Two identical pieces close round a pipette's neck tube, one from each side, and join it to the shells below. Design one. The joint plane holds the tube's axis; zero is the tube's lower end.

- Tube: 11 mm across, with a 9.2 mm square waist from 9.5 to 12 mm up, two corners in the joint plane. It must neither turn nor slide.
- Two 3 mm guide shafts in the joint plane, 6.1 mm either side of the axis, start 2 mm down and must be gripped.
- A 4 mm pushrod slides on the axis.
- The shells' top wall lies 1.7 to 3.3 mm down. Its opening is 18.4 mm along the joint plane and 9.3 mm across. Above the wall the shells leave a recess 20.9 mm wide across the joint plane and open along it; below the wall their room is 19.2 mm along the joint plane.

Room: a nut ends 20.4 mm up; a yoke with a 21.9 mm opening slides down to 7.6 mm up; a crossbar rises to 5.7 mm down.

One tip may take 50 N, 31.5 mm off the axis. Autoclave, 121 °C. 20,000 a year.

A closed sleeve could slide over the tube but could not grip its waist, so the neck is split along the axis. Both halves come from one mould, in glass-filled PP, which bears the autoclave.

A rib in each half carries a 90° notch that closes on two flats of the square waist. This keys the tube against turning, and the notch's slanted flanks hold it lengthwise. Four M1.6 screws pull the halves together, two above the rib and two below. Each half has two head pockets and two nut pockets, so it fits its twin.

A 0.3 mm slit stays between the halves, so they clamp the tube and shafts before they can meet each other.

The tube is also held in 11 mm bores near both ends, about 18 mm apart. The tip load gives 50 × 31.5 = 1,575 N mm, or 1,575 / 18 = 88 N at each.

Below, a plinth and a flange leave a 1.6 mm groove for the shells' wall. The outside is 20.5 mm, 0.7 mm a side inside the yoke.

The part in build123d (millimetres):

```python
"""Neck half. x runs down along the tube, whose lower end, the brief's zero, is at x = 134. The joint plane is XZ."""

import math
from build123d import *

DRAFT = 0.7
TUBE_D = 11
TUBE_END = 134
TUBE_GROOVE = (122, 124.5)
TUBE_SQUARE = 9.2
NECK_TOP, NECK_D, NECK_SEAT, NECK_END, PLINTH_W, WAIST_W = 113.8, 20.5, 135.7, 139.2, 20.8, 9
NECK_SCREWS, NECK_SCREW_Z, NECK_GRIP, NECK_SLIT = (117.5, 129), 7.7, 2.1, 0.3
SMALL_HOLE = 1.8
NUT_AF = 3.2
NUT_H = 1.3
SHELL_TOP = 132.2
SHELL_T = 22.4
WALL = 1.6
PUSHROD_D = 4
SHAFT_D = 3
SHAFT_Z = 6.1
SHAFT_TOP = 136
CUT = Mode.SUBTRACT


def spin_x(outline, mode=Mode.ADD, y=0, z=0):
    """Revolves a closed outline of (station, diameter) corners about an axis along x."""
    return revolve(Face(Wire.make_polygon([(s, y - d * 0.3, z + d * 0.4) for s, d in outline])), Axis((0, y, z), (1, 0, 0)), mode=mode)


def solid(*corners):
    """Closes a run of corners on the axis."""
    return [(corners[0][0], 0), *corners, (corners[-1][0], 0)]


def across(station):
    return Plane.YZ.offset(station)


def slab(plane, u, v, depth, taper=DRAFT, r=0, mode=Mode.ADD):
    """Extrudes the rectangle of ranges u and v from a plane, with draft."""
    face = Pos(sum(u) / 2, sum(v) / 2) * Face.make_rect(abs(u[1] - u[0]), abs(v[1] - v[0]))
    face = plane * (face.fillet_2d(r, face.vertices()) if r else face)
    return extrude(face if depth > 0 else -face, abs(depth), taper=taper, mode=mode)


def both(size):
    return -size / 2, size / 2


def waist(plane, zero=0):
    """The square waist that keys the tube in the neck; the screws wedge the neck's rib between its slanted flanks."""
    (near, far), wide = TUBE_GROOVE, TUBE_D + 0.6
    squares = [(near - 0.1, wide), (near + 0.3, TUBE_SQUARE), (far - 0.3, TUBE_SQUARE), (far + 0.1, wide)]
    return Solid.make_loft([plane(x - zero) * Rot(0, 0, 45) * Wire.make_rect(size, size) for x, size in squares], ruled=True)


JOINT = Plane((0, 0, 0), (1, 0, 0), (0, 1, 0))  # the middle of the slit between the neck halves


def neck_room():
    inner, plinth = NECK_D - 4, SHELL_TOP + 0.1
    with BuildPart() as room:
        spin_x(solid((NECK_TOP - 1, TUBE_D), (NECK_TOP + 2, TUBE_D), (NECK_TOP + 2.1, inner), (TUBE_GROOVE[0] - 0.05, inner), (TUBE_GROOVE[0] + 0.05, TUBE_SQUARE - 1), (TUBE_GROOVE[1] - 0.05, TUBE_SQUARE - 1),
                     (TUBE_GROOVE[1] + 0.05, inner), (plinth - 0.1, inner), (plinth, TUBE_D), (TUBE_END, TUBE_D), (TUBE_END, PUSHROD_D + 0.9), (NECK_END + 1, PUSHROD_D + 0.9)))
        add(waist(across))
        for side in (1, -1):
            for span in ((NECK_TOP, NECK_SCREWS[0] + 2.7), (NECK_SCREWS[1] - 2.7, plinth + 1)):
                slab(JOINT, span, (side * (NECK_SCREW_Z - 2.8), side * NECK_D), 9, -DRAFT, mode=CUT)
            spin_x(solid((SHAFT_TOP - 0.5, SHAFT_D), (NECK_END + 1, SHAFT_D)), z=side * SHAFT_Z)  # grips the shaft, clear of its end
        for span in ((NECK_TOP - 1, NECK_SCREWS[0] + 3), (NECK_SCREWS[1] - 3, TUBE_END)):
            spin_x(solid(*[(x, TUBE_D) for x in span]))
    return room.part


plinth, room = SHELL_TOP + 0.1, neck_room()
with BuildPart() as half:
    spin_x(solid((NECK_TOP - 0.1, TUBE_D - 1), (NECK_TOP + 0.1, NECK_D), (plinth + 1, NECK_D)))
    slab(JOINT, (plinth, NECK_SEAT), both(SHELL_T - 0.4), PLINTH_W / 2)
    slab(JOINT, (NECK_SEAT - 1, NECK_END - 1), both(SHELL_T - 4.4), WAIST_W / 2)
    slab(JOINT, (NECK_SEAT + WALL, NECK_END), both(SHELL_T - 4), PLINTH_W / 2)  # flange inside the shells
    split(bisect_by=JOINT.offset(NECK_SLIT / 2))
    add(room, mode=CUT)
    with BuildSketch(JOINT), Locations(*[(x, side * NECK_SCREW_Z) for x in NECK_SCREWS for side in (1, -1)]):
        Circle(SMALL_HOLE / 2)
    extrude(amount=NECK_GRIP, mode=CUT)
    with BuildSketch(JOINT.offset(NECK_GRIP)):
        with Locations(*[(x, -NECK_SCREW_Z) for x in NECK_SCREWS]):
            Circle(1.7)
        with Locations(*[(x, NECK_SCREW_Z) for x in NECK_SCREWS]):
            RegularPolygon(NUT_AF / 2, 6, major_radius=False)
    extrude(amount=9, taper=-DRAFT, mode=CUT)
    with BuildSketch(JOINT.offset(NECK_GRIP + NUT_H)), Locations(*[(x, NECK_SCREW_Z) for x in NECK_SCREWS]):
        Circle(NUT_AF / math.sqrt(3) + 0.05)
    extrude(amount=9, taper=-DRAFT, mode=CUT)

result = half.part
```
